- A bridge over a robot's elbow that carries a hose across it.
- It rests on three posts, 28 mm across, with tops at one height. Along its line, from a datum above the elbow's axis, they stand at -125, 128 and 172 mm. M8 screws go down through them.
- On top, at 94 mm, sits a hose clamp with a 36 x 40 mm base, turned 18 degrees and screwed from below with one M8.
- Also on top, two M8 screws with nuts at -218 and -174 mm hold an arm that carries a second clamp. Its hose pulls with up to 100 N at -335 mm, 84 mm off the line.
- Screw heads and nuts below should not catch cables.
- Dusty air, constant movement; 200 a year.

The overhanging clamp sets the section. From the rear post to the pull is 210 mm, so 100 N bends the rail with 21 N m just where the post's hole weakens it. A flat strip 76 mm wide and 2.5 mm thick would see 300 MPa there, too much for plain DC01 sheet.

Folding both edges down by 18 mm turns the same sheet into a channel. Its section rises from 70 to about 430 mm³, and the bending stress falls to 49 MPa. The pull is also 84 mm off the line, so it twists the rail with 8.4 N m. An open channel is weak in twist: at the post's hole this adds about 43 MPa of shear, which makes about 89 MPa together with the bending. DC01 can be counted on for 140 MPa before it yields, so the channel holds.

The folds also hide the nuts and screw heads beneath. There is 71 mm between them, so the posts fit with room for a spanner.

The rail runs from -236 to 195 mm, 18 mm or more past its last holes. All six holes are 9 mm, on the centre line. It is laser cut, folded twice and painted, with the free corners rounded to 6 mm.

The model, in CadQuery:

```python
"""Hose rail, drawn upside down: its top is at z = 0, and the line of its posts runs along y, with the datum at y = 0."""

import cadquery as cq

CENTRE = [(0, 0)]
CLEARANCE = {3: 3.4, 4: 4.5, 5: 5.5, 6: 6.6, 8: 9, 10: 11, 12: 13.5, 16: 17.5}
SHEET_T = 2.5
HOSE_SCREWS = [(-22, 0), (22, 0)]
RAIL_W = 76
RAIL_ENDS = (-236, 195)
RAIL_LIP = 18
RAIL_CLAMP_X = 94
OUTRIGGER_X = -196  # carries the channel's rear clamp

POSTS = {"Long post": (150, HOSE_SCREWS), "Short post": (-125, CENTRE)}

holes = [post_x + x for post_x, spots in POSTS.values() for x, _ in spots] + [RAIL_CLAMP_X] + [OUTRIGGER_X + x for x, _ in HOSE_SCREWS]
length = RAIL_ENDS[1] - RAIL_ENDS[0]

inside = (
    cq.Workplane("XY", origin=(0, RAIL_ENDS[0], SHEET_T))
    .box(RAIL_W - 2 * SHEET_T, length, RAIL_LIP, centered=(True, False, False))
    .edges("|Y and <Z")
    .fillet(SHEET_T)
)

rail = (
    cq.Workplane("XY", origin=(0, RAIL_ENDS[0], 0))
    .box(RAIL_W, length, RAIL_LIP, centered=(True, False, False))
    .edges("|Y and <Z")
    .fillet(2 * SHEET_T)
    .cut(inside)
    .edges("|X and >Z")
    .fillet(6)
)

result = rail.cut(
    cq.Workplane("XY")
    .pushPoints([(0, y) for y in holes])
    .circle(CLEARANCE[8] / 2)
    .extrude(SHEET_T)
)
```
